- Needed: 1,200 a year, to join a welding robot's roll drive to its wrist carrier, with the torch cable inside.
- Datum: the rear joint face, on the roll axis; distances run forward.
- Rear: a steel hub, 140 mm across, with a 90 mm spigot and eight M5 taps on a 126 mm circle. A 4 mm pin, 64.5 mm from the axis, must pass through to set the zero.
- Front, at 318 mm: the wrist carrier, with a 96 mm square face and four M5 taps on an 82 mm square. A loose ring, 76 mm across, centres the two, and a 4 mm dowel sets the angle.
- The 20 mm cable lies slack in waves. They reach 46 mm from the axis at 59 mm, and 39 mm from it further forward. Three leads, of 6, 6 and 4 mm, run beside the cable.
- Peak loads: 480 N m bending at the rear, less toward the front; 45 N m about the axis.
- Left side, looking forward: a glued zero mark, 10 × 12 mm, its centre 7 mm forward, 71 mm out from the axis and 4 mm above it. It faces its fellow on the housing behind the hub. Further forward, a cable bracket sits on two M4 screws.
- Spatter and dust outside.

A hollow, light link with a flange at each end suits a sand casting with one core. A356 keeps the weight down on an arm that has to hold it up.

The cable's slack sets the inside. The bore has a radius of about 48 mm where the first wave peaks, and narrows to 40 mm toward the front, and to 34 mm in the front flange. The outside follows it, so the wall stays near 7 mm along the slim part. There the full 480 N m would give 480,000 × 46.7 / 1.73 × 10⁶ = 13 MPa.

The screws are the harder case. Bending pulls the worst rear M5 with 4 × 480 / (8 × 0.126) = 1.9 kN, which asks for at least 58 MPa under its head. The casting is therefore heat treated to T6.

Both flanges are 12 mm thick, with their faces and centring seats milled. A lug on the rear flange takes the zero pin.

The pad for the cable bracket stands 55 mm from the axis. At 52 mm the tube would swell 0.4 mm past the pad's face at the upper tap, so a flat bracket would rock, and the tap drill would leave only 0.5 mm to the bore, which a slightly shifted core would open. At 55 mm the face is clear of the tube round both taps, and some 3 mm is left under the drill.

CAD program (CadQuery, mm):

```python
"""Forearm tube. The roll axis is the x axis, forward is -x and up is +z; the rear joint face, the brief's datum, stands at x = -112."""

import math
import cadquery as cq

STOCK = 3
DRAFT = 1.5
LEAD_IN = 0.5
PITCH = {3: 0.5, 4: 0.7, 5: 0.8, 6: 1, 8: 1.25, 10: 1.5, 12: 1.75, 16: 2}
CLEAR = {3: 3.4, 4: 4.5, 5: 5.5, 6: 6.6, 8: 9, 10: 11, 16: 18}
HUB_FACE = -112
HUB_R = 70
HUB_CIRCLE = 126
TUBE_R, TUBE_WALL, TUBE_END, TUBE_FLANGE, NECK_SQUARE, NECK_SCREWS = 47, 7, -430, 12, 96, 82


def outline(corners):
    """A sketch through corners (x, y), or (x, y, radius) where they are rounded."""
    sketch = cq.Sketch().polygon([c[:2] for c in [*corners, corners[0]]])
    for x, y, radius in (c for c in corners if len(c) == 3):
        sketch = sketch.reset().vertices(cq.selectors.NearestToPointSelector((x, y, 0))).fillet(radius)
    return sketch.reset()


def turned(profile):
    """Revolves a profile of (x, radius) about the roll axis."""
    return cq.Workplane("XY").placeSketch(outline(profile)).revolve(360, (0, 0, 0), (1, 0, 0))


MARK_OUT, MARK_UP = 71, 4  # the zero mark's place, out from the roll axis and above it; at zero it faces its fellow on the housing behind the hub
TUBE_MARK = (-119, -MARK_OUT, MARK_UP)

root = HUB_FACE - TUBE_FLANGE

skin = turned([
    (TUBE_END - STOCK, 0), (HUB_FACE + STOCK, 0), (HUB_FACE + STOCK, HUB_R), (root, HUB_R, 2), (root, 55, 3),
    (-168, 57, 40), (-212, TUBE_R + 1, 80), (TUBE_END - STOCK, TUBE_R - 0.5)])
neck = (
    cq.Workplane("YZ", origin=(TUBE_END - STOCK, 0, 0))
    .rect(NECK_SQUARE, NECK_SQUARE)
    .extrude(TUBE_FLANGE + STOCK)
    .edges("|X")
    .fillet(11)
)
# mastering lug
lug = (
    cq.Workplane("YZ", origin=(root + 0.5, 0, 0))
    .placeSketch(outline([(0, 30), (0, 69), (-26, 76, 10), (-68, 42, 10), (-69, 0), (-30, 0)]))
    .extrude(TUBE_FLANGE + STOCK - 0.5)
)
# seat of the zero mark
mark_seat = (
    cq.Workplane("XZ")
    .placeSketch(outline([(root - 4, -6, 3), (HUB_FACE + 2, -6, 3), (HUB_FACE + 2, 14, 3), (root - 4, 14, 3)]))
    .extrude(73, taper=DRAFT)
)
# pad for a cable bracket, clear of the tube's swell round its taps
bracket_pad = (
    cq.Workplane("XZ")
    .placeSketch(outline([(-228, -26, 3), (-156, -42, 4), (-152, -12, 4), (-228, -14, 3)]))
    .extrude(55, taper=DRAFT)
)

rooms = turned([
    (TUBE_END - 8, 0), (HUB_FACE + 8, 0), (HUB_FACE + 8, 41), (-126, 41), (-140, 47), (-168, 48, 30),
    (-212, TUBE_R - TUBE_WALL + 1), (TUBE_END + 30, TUBE_R - TUBE_WALL), (TUBE_END + 14, 34), (TUBE_END - 8, 34)])

tube = skin.union(neck).union(lug).union(mark_seat).union(bracket_pad).cut(rooms)

# rear joint face: seat, root screws and the roll axis's mastering pin
rear = cq.Workplane("YZ", origin=(HUB_FACE, 0, 0))
pin_turn = math.radians(135)
tube = (
    tube.cut(rear.rect(320, 320).extrude(2 * STOCK))
    .cut(turned([
        (HUB_FACE - 4, 0), (HUB_FACE, 0), (HUB_FACE, 90 / 2 + LEAD_IN), (HUB_FACE - LEAD_IN, 90 / 2), (HUB_FACE - 4, 90 / 2)]))
    .cut(rear.polarArray(HUB_CIRCLE / 2, 22.5, 360, 8).circle(CLEAR[5] / 2).extrude(-15))
    .cut(rear.pushPoints([(129 / 2 * math.cos(pin_turn), 129 / 2 * math.sin(pin_turn))]).circle(4 / 2).extrude(-14))
)

# neck face: seat, screws and dowel
front = cq.Workplane("YZ", origin=(TUBE_END, 0, 0))
tube = (
    tube.cut(front.rect(260, 260).extrude(-2 * STOCK))
    .cut(turned([
        (TUBE_END, 0), (TUBE_END + 4, 0), (TUBE_END + 4, 76 / 2), (TUBE_END + LEAD_IN, 76 / 2), (TUBE_END, 76 / 2 + LEAD_IN)]))
    .cut(front.rarray(NECK_SCREWS, NECK_SCREWS, 2, 2).circle(CLEAR[5] / 2).extrude(14))
    .cut(front.pushPoints([(41, 24)]).circle(4 / 2).extrude(6))
)

# face of the zero mark
tube = tube.cut(cq.Workplane("XZ", origin=TUBE_MARK).rect(44, 44).extrude(3))

# taps for the cable bracket
bracket_taps = [(-164, -22), (-164, -33)]
tap_drill = 6 + 3 * PITCH[4]  # the tap drill goes three pitches deeper
tube = (
    tube.cut(cq.Workplane("XZ", origin=(0, -55 + tap_drill, 0)).pushPoints(bracket_taps).circle((4 - PITCH[4]) / 2).extrude(tap_drill))
    .cut(cq.Workplane("XZ", origin=(0, -55 + 6, 0)).pushPoints(bracket_taps).circle(4 / 2).extrude(6 + 3))
)

result = tube
```
